Two magnet rotors lie across the head of a tank floor scanner, and this part carries the flux from one to the other above them. Datum is the middle of its top face, x along the travel.

The rotors' liners are 46 mm across and 272 mm long, with axes 38 mm down at x ±52. Allow 1 T across each 42 mm magnet. Steel pole shoes begin 44 mm down and must not touch. End plates at y ±136 are held by M6 screws, 12 mm down at x 0 and ±78, and placed by 6 mm dowels, 8 mm down at x ±44. Sheet wings are held to the sides at x ±88 by M4 screws, 18 mm down at y ±100 and ±124.

On top stand two lifting lugs at x −58 and 62, each on M6 screws at y ±22; together they lift 5 kN. Four M8 guide pins stand at x −38 and 79, y ±50. Sensor leads pass down through ways of 8.4 × 19 mm at x ±81 and 18 mm in the middle. The tank is damp. 80 a year.

Flux sets the thickness. All of one rotor's flux crosses the middle: 42 mm × 1 T / 26 mm = 1.6 T, which mild steel still carries. Above each rotor only half of it passes, through 15 mm: 21 / 15 = 1.4 T.

The block is 176 × 272 × 32 mm. Its lower face stays 12 mm clear of the pole shoes. Two tunnels of 46.1 mm wrap the liners closely, since every gap there costs field. A relief 44 mm wide and 6 mm deep between them takes off 0.56 kg where 26 mm is enough.

It is milled from bright flat bar, the tunnels with a ball cutter. Two holes of 7 mm hold it to the fixture meanwhile. The threads for lugs and guide pins are blind, so that the tunnels stay closed. Nickel plating, 12 µm, keeps off rust, with the fits masked.

The part in FreeCAD (millimetres):

```python
"""Yoke. The origin lies on the tank floor, 80 below the middle of the top face."""

import FreeCAD as App
import Part
from FreeCAD import Vector

X, Y, Z = Vector(1, 0, 0), Vector(0, 1, 0), Vector(0, 0, 1)
SIDES = (-1, 1)  # left, right


def facing(way, *points):
    """Seats of screws or mouths of holes: each a point, and the way out of the work."""
    return [(Vector(*p), way) for p in points]


def both(seats):
    """Those seats on the left, then on the right."""
    return [(Vector(p.x, s * p.y, p.z), Vector(w.x, s * w.y, w.z)) for s in SIDES for p, w in seats]


def carried(seats, *offsets):
    return [(p + offset, w) for offset in offsets for p, w in seats]


PITCH = {3: 0.5, 4: 0.7, 5: 0.8, 6: 1, 8: 1.25, 10: 1.5, 12: 1.75}
TAP_DRILL = {3: 2.5, 4: 3.3, 5: 4.2, 6: 5, 8: 6.8, 10: 8.5, 12: 10.2}
LEAD = 0.5  # lead-in chamfer
BRIDGE_IN = 136
BEARING_PLATE = 10
CAP_FACE = BRIDGE_IN + BEARING_PLATE
POLE_IN = 22
YOKE_X = 88
YOKE_Z = (48, 80)
YOKE_RELIEF = 54
ROTOR_X = 52
ROTOR_Z = 42
TUNNEL_D = 46.1
end_seats = lambda y, *points: facing(Y, *((x, y, z) for x, z in points))
YOKE_SEATS = end_seats(CAP_FACE, (-78, 68), (0, 68), (78, 68))
YOKE_DOWEL_AT = (44, 72)
BRIDGE_DOWELS = end_seats(BRIDGE_IN, *((s * YOKE_DOWEL_AT[0], YOKE_DOWEL_AT[1]) for s in SIDES))
WING_SHEET = 1.5
WING_SEATS = [(Vector(s * (YOKE_X + WING_SHEET), y, 62), X * s) for s in SIDES for y in (100, 124)]
SENSOR_WAY_X, SENSOR_WAY = 81, (8.4, 19)  # it passes a JST GH plug of ten poles
TOOLING_HOLES = [(s * SENSOR_WAY_X, s * 26) for s in SIDES]
ROCK_X = (-77, 43)
LUG_X = [x + 19 for x in ROCK_X]
LUG_FOOT = 8
LUG_SEATS = facing(Z, *((0, s * 22, YOKE_Z[1] + LUG_FOOT) for s in SIDES))
LUGS = [Vector(x, 0, 0) for x in LUG_X]
GUIDES = [(x, s * 50) for x in (-38, 79) for s in SIDES]


def drilled(seats, d, end, start=0):
    return [Part.makeCylinder(d / 2, end - start, p - w * start, w * -1) for p, w in seats]


def reamed(seats, d, end, lead=LEAD):
    """A fitting hole with a lead-in."""
    leads = [Part.makeCone(d / 2 + lead, d / 2, lead, p, w * -1) for p, w in seats]
    return leads + drilled(seats, d, end, lead)


def tapped(seats, size, start, tip):
    """Blind thread for a screw that enters at start and ends at tip: tapped two pitches further, drilled four."""
    thread = tip + 2 * PITCH[size]
    return drilled(seats, size, thread, start) + drilled(seats, TAP_DRILL[size], thread + 2 * PITCH[size], thread)


def sensor_way(z, x, height):
    width, length = SENSOR_WAY
    r, y = width / 2, (length - width) / 2
    edges = [
        Part.LineSegment(Vector(x + r, -y, z), Vector(x + r, y, z)).toShape(),
        Part.Arc(Vector(x + r, y, z), Vector(x, y + r, z), Vector(x - r, y, z)).toShape(),
        Part.LineSegment(Vector(x - r, y, z), Vector(x - r, -y, z)).toShape(),
        Part.Arc(Vector(x - r, -y, z), Vector(x, -y - r, z), Vector(x + r, -y, z)).toShape(),
    ]
    return Part.Face(Part.Wire(edges)).extrude(Vector(0, 0, height))


def rotor_tunnel(x):
    return Part.makeCylinder(TUNNEL_D / 2, 2 * BRIDGE_IN, Vector(x, -BRIDGE_IN, ROTOR_Z), Y)


low, top = YOKE_Z
part = Part.makeBox(2 * YOKE_X, 2 * BRIDGE_IN, top - low, Vector(-YOKE_X, -BRIDGE_IN, low))
part = part.cut(Part.makeBox(2 * POLE_IN, 2 * BRIDGE_IN, YOKE_RELIEF - low, Vector(-POLE_IN, -BRIDGE_IN, low)))
for s in SIDES:
    part = part.cut(rotor_tunnel(s * ROTOR_X))
    part = part.cut(sensor_way(low, s * SENSOR_WAY_X, top - low))

holes = drilled(facing(Z, *((x, y, top) for x, y in TOOLING_HOLES)), 7, top - low)
holes += drilled(facing(Z, (0, 0, top)), 18, top - low)
holes += tapped(both(YOKE_SEATS), 6, BEARING_PLATE, 20)
holes += reamed(both(BRIDGE_DOWELS), 6, 10)
holes += tapped(both(WING_SEATS[:2] + WING_SEATS[2:]), 4, WING_SHEET, 8)
holes += tapped(carried(LUG_SEATS, *LUGS), 6, LUG_FOOT, 16)
holes += tapped(facing(Z, *((x, y, top) for x, y in GUIDES)), 8, 0, 10)

result = part.cut(holes)
Part.show(result)
```
